A small screw actuator shifts the spray pattern of a water cannon. It lies alongside the barrel and needs a bracket.

The barrel is a 304 tube, 114.3 mm outside. The actuator's axis is parallel to it, 115 mm from the barrel's axis. The actuator has a flat shoulder with an M20 × 1.5 nose standing 20 mm out of it. Its nut is 10 mm thick and 30 mm across flats. The actuator has to come in from the side with its nut already on, since there is no straight way in along the barrel. The nozzle body, 134 mm in diameter, begins 16 mm ahead of the shoulder.

Force along the barrel is 1,200 N either way, 1,500 N at stall. The bracket stays on the barrel for good, in spray. One per robot, 40 a year.

Shoulder and nut can grip a single flat plate, so the bracket is 8 mm 304, laser-cut and welded to the barrel. It leaves half of the 16 mm before the nozzle free, and the 20 mm nose has 12 mm left for its nut.

One end is cut to the barrel's curve, with a radius of 57.3 mm, for a close weld. The other has a 20.4 mm slot, open outward. The actuator slides in sideways with its nut loose, and is then tightened. The slot's round end puts its axis at 115 mm.

The force bends the plate flat-wise about the barrel: 1,500 N × 57.7 mm = 87 Nm. The plate widens toward the barrel for this reason. It is 66 mm wide there, with a section modulus of 704 mm³, which gives 123 MPa at stall. That is well below the steel's yield strength. At the tip, 40 mm of width is enough.

The part in CadQuery (millimetres):

```python
"""Barrel lug."""

import cadquery as cq

DN100 = 114.3
LUG_T = 8
ACTUATOR_OFF = 115
BARREL_R = DN100 / 2


def make_barrel_lug():
    """Carries the spray pattern's actuator beside the barrel. The origin lies on the barrel's axis; the actuator's shoulder bears on z = 0, and z points to the nozzle."""
    return (
        cq.Workplane("XY")
        .polyline([(-36, -40), (-20, -ACTUATOR_OFF - 18), (20, -ACTUATOR_OFF - 18), (36, -40)])
        .close()
        .extrude(LUG_T)
        .pushPoints([(0, 0)])
        .circle(BARREL_R + 0.15)
        .cutBlind(LUG_T)
        .pushPoints([(0, -ACTUATOR_OFF - 20)])
        .slot2D(40 + 20.4, 20.4, 90)
        .cutBlind(LUG_T)
    )


result = make_barrel_lug()
```
